We need the common floor of a palletizing cell, lying on concrete. It fixes a robot pedestal and a conveyor to each other and carries two pallets.

Datum: the robot's vertical axis, x across, y to the rear.
- Pedestal feet, within x ±275 and y ±196: M10 screws at x ±252, y ±160. M16 bonded floor anchors pass through at x ±212, y ±160, and are set after the plate is laid.
- Conveyor feet, reaching forward to y −1,368: M10 screws at x −1,155 and 15, y −1,336 and −854.
- Pallets, 830 x 680 mm, centred at x ±1,035, y −150, up to 165 kg each when full.

All screws come from above through 10 mm feet and are 20 mm long. The anchors take the robot's overturning moment. People walk up to the edge. Keep it under 400 kg. 200 a year.

The plate locates things and spreads pallet weight onto concrete; the anchors take the robot's moment. So it needs thread depth more than stiffness. I choose S235, 10 mm thick: a 20 mm screw through a 10 mm foot then fills the whole thread, one diameter of M10.

The pallets set the width at 2,900 mm. Front to back it runs from y −1,370, just past the conveyor feet, to y 200, just past the pedestal feet. That is 2.9 x 1.57 x 0.01 x 7,850 = 357 kg. At 12 mm it would be 429 kg, over the limit.

It is laser-cut in one piece, so every hole position comes from one set-up, though it needs sheet wider than 1,500 mm. Four 20 mm holes pass the anchors' rods and also the 18 mm drill that a bonded M16 anchor needs in the concrete, so that the floor can be drilled through them before the pedestal goes on. The usual 17.5 mm clearance hole would be 0.5 mm too small for that drill. Eight M10 threads go right through. The corners have a 3 mm radius. The top edge is ground to a 0.5 mm chamfer all round, because hands and shoes meet it. Then it is painted. The chamfer takes away the sharpness, not the step: a bare edge would stand 10 mm above the concrete and could trip people. So a bought ramp strip of solid rubber, 10 mm high at the plate and 100 mm wide, is glued to the floor along every edge that people can walk up to, once the plate is laid.

The model, in build123d:

```python
"""Floor plate."""

import math
from collections import namedtuple
from build123d import *

FLOOR_T = 10  # a bought ramp strip, 100 wide, leads up to it from the floor
BREAK = 0.5  # chamfer on the plates' top edges
X, Y, Z = Vector(1, 0, 0), Vector(0, 1, 0), Vector(0, 0, 1)
WAYS = {"+X": X, "-X": -X, "+Y": Y, "-Y": -Y, "+Z": Z, "-Z": -Z}
PITCH = {3: 0.5, 4: 0.7, 5: 0.8, 6: 1, 8: 1.25, 10: 1.5, 12: 1.75, 16: 2, 15: 1, 9.73: 0.907}  # ISO 261, coarse; M15 x 1 of a lock nut; G1/8 to ISO 228
HEAD = {3: 5.5, 4: 7, 5: 8.5, 6: 10, 8: 13, 10: 16, 12: 18, 16: 24}  # ISO 4762
Cut = namedtuple("Cut", "kind way level points d depth screw sink cored lead", defaults=(0, 0, 0, None))


def tapped(way, level, points, m, depth, through=False):
    return Cut("tap through" if through else "tap", way, level, points, m, depth, m)


def drilled(way, level, points, d, depth):
    return Cut("hole", way, level, points, d, depth)


def spot(axis, s, u=0, v=0):
    return Vector({"X": (s, u, v), "Y": (u, s, v), "Z": (u, v, s)}[axis[-1]])


def across(axis, s, u=0, v=0):
    """The sketch plane across an axis; its coordinates are the other two, in their order."""
    flat = {"X": Plane.YZ, "Y": Plane.XZ, "Z": Plane.XY}[axis[-1]]
    return Plane(spot(axis, s, u, v), flat.x_dir, flat.z_dir)


def facing(way, s, u=0, v=0, x=None):
    """The place of a piece whose own z looks along way."""
    return Plane(spot(way, s, u, v), x or across(way, 0).x_dir, WAYS[way]).location


def grid(us, vs):
    return [(u, v) for u in us for v in vs]


def outline(points, blended=False):
    """A closed wire through (u, v) or (u, v, corner radius); blended corners are the cubic curves that lofts take."""
    corners, ends = [Vector(p[0], p[1]) for p in points], []
    for k, p in enumerate(corners):
        a, b = (corners[k - 1] - p).normalized(), (corners[(k + 1) % len(corners)] - p).normalized()
        r, half = points[k][2] if len(points[k]) > 2 else 0, math.acos(max(-1, min(1, a.dot(b)))) / 2
        ends.append((p + a * (r / math.tan(half)), p + (a + b).normalized() * (r / math.sin(half) - r), p + b * (r / math.tan(half))) if r else (p,))
    edges = []
    for corner, here, after in zip(corners, ends, ends[1:] + ends[:1]):
        if len(here) > 1 and blended:
            edges.append(Edge.make_bezier(here[0], here[0] + (corner - here[0]) * 0.55, here[2] + (corner - here[2]) * 0.55, here[2]))
        elif len(here) > 1:
            edges.append(Edge.make_three_point_arc(*here))
        edges.append(Edge.make_line(here[-1], after[0]))
    return Wire(edges)


def oblong(u0, u1, v0, v1, r=0):
    return [(u0, v0, r), (u1, v0, r), (u1, v1, r), (u0, v1, r)]


def extruded(points, axis, start, end, mode=Mode.ADD):
    extrude(across(axis, start) * Face(outline(points)), amount=abs(end - start), dir=spot(axis, end - start).normalized(), mode=mode)


def rod(d, axis, start, end, centre=(0, 0), mode=Mode.ADD):
    add(Solid.make_cylinder(d / 2, abs(end - start), Plane(facing("+" + axis, min(start, end), *centre))), mode=mode)


def cut_away(c):
    if isinstance(c.d, tuple):
        w, h, r = c.d
        return [Solid.extrude(across(c.way, c.level, *p) * Face(outline(oblong(-w / 2, w / 2, -h / 2, h / 2, r))), WAYS[c.way] * -c.depth) for p in c.points]
    r, wall = c.d / 2, [(c.d / 2, 0), (c.d / 2, -c.depth)]
    if c.kind == "tap":  # the tap drill goes three pitches deeper
        wall += [(r - PITCH[c.d] / 2, -c.depth), (r - PITCH[c.d] / 2, -c.depth - 3 * PITCH[c.d])]
    if c.kind == "pointed":
        wall += [(0.1, -c.depth - 0.6 * r)]
    if c.lead:
        wall[:1] = [(r + c.lead[0], 0), (r, -c.lead[1])]
    if c.sink:
        wall[:1] = [((HEAD[c.screw] + 1) / 2, 0), ((HEAD[c.screw] + 1) / 2, -c.sink), (r, -c.sink)]
    inner = c.cored / 2 if c.kind == "channel" else 0
    room = Solid.revolve(Plane.XZ * Face(outline([(inner, 0), *wall, (inner, wall[-1][1])])), 360, Axis.Z)
    return [facing(c.way, c.level, *p) * room for p in c.points]


def machine(*cuts):
    """Cuts faces, then seats and channels, then holes into the part being built."""
    for kinds in (["recess"], ["seat", "channel"], ["hole", "pointed", "ream", "tap", "tap through"]):
        rooms = [room for c in cuts if c.kind in kinds for room in cut_away(c)]
        if rooms:
            add(rooms, mode=Mode.SUBTRACT)


Flat = namedtuple("Flat", "shape t cuts", defaults=((),))  # cut from sheet: its underside lies on z = 0


def flat_piece(f):
    with BuildPart() as plate:
        if isinstance(f.shape, list):
            extruded(f.shape, "Z", 0, f.t)
        else:
            rod(f.shape, "Z", 0, f.t)
        if f.cuts:
            machine(*f.cuts)
    return plate.part


TUBE = 60
PEDESTAL_W = 380
LEG_AT = (PEDESTAL_W - TUBE) / 2
ANCHOR_OUT, FOOT_SCREW_OUT = 52, 92  # from the leg: an anchor into the hall's floor, and a screw into the floor plate
ANCHOR_HOLE = 20  # passes the 18 drill that a bonded M16 anchor needs in the concrete
BELT_Y = -1095
BELT_W = 410
BEAM_Y = (BELT_Y - (BELT_W - TUBE) / 2, BELT_Y + (BELT_W - TUBE) / 2)
LEG_X = (-1155, 15)
ANCHORS, PEDESTAL_SCREWS = (grid((-LEG_AT - x, LEG_AT + x), (-LEG_AT, LEG_AT)) for x in (ANCHOR_OUT, FOOT_SCREW_OUT))
CONVEYOR_SCREWS = grid(LEG_X, (BEAM_Y[0] - 66, BEAM_Y[1] + 66))
FLOOR_PLATE = Flat(oblong(-1450, 1450, -1370, 200, 3), FLOOR_T, [drilled("+Z", FLOOR_T, ANCHORS, ANCHOR_HOLE, FLOOR_T), tapped("+Z", FLOOR_T, PEDESTAL_SCREWS + CONVEYOR_SCREWS, 10, FLOOR_T, True)])

with BuildPart() as plate:
    add(flat_piece(FLOOR_PLATE))
    chamfer(plate.faces().sort_by(Axis.Z)[-1].outer_wire().edges(), BREAK)

result = plate.part
```
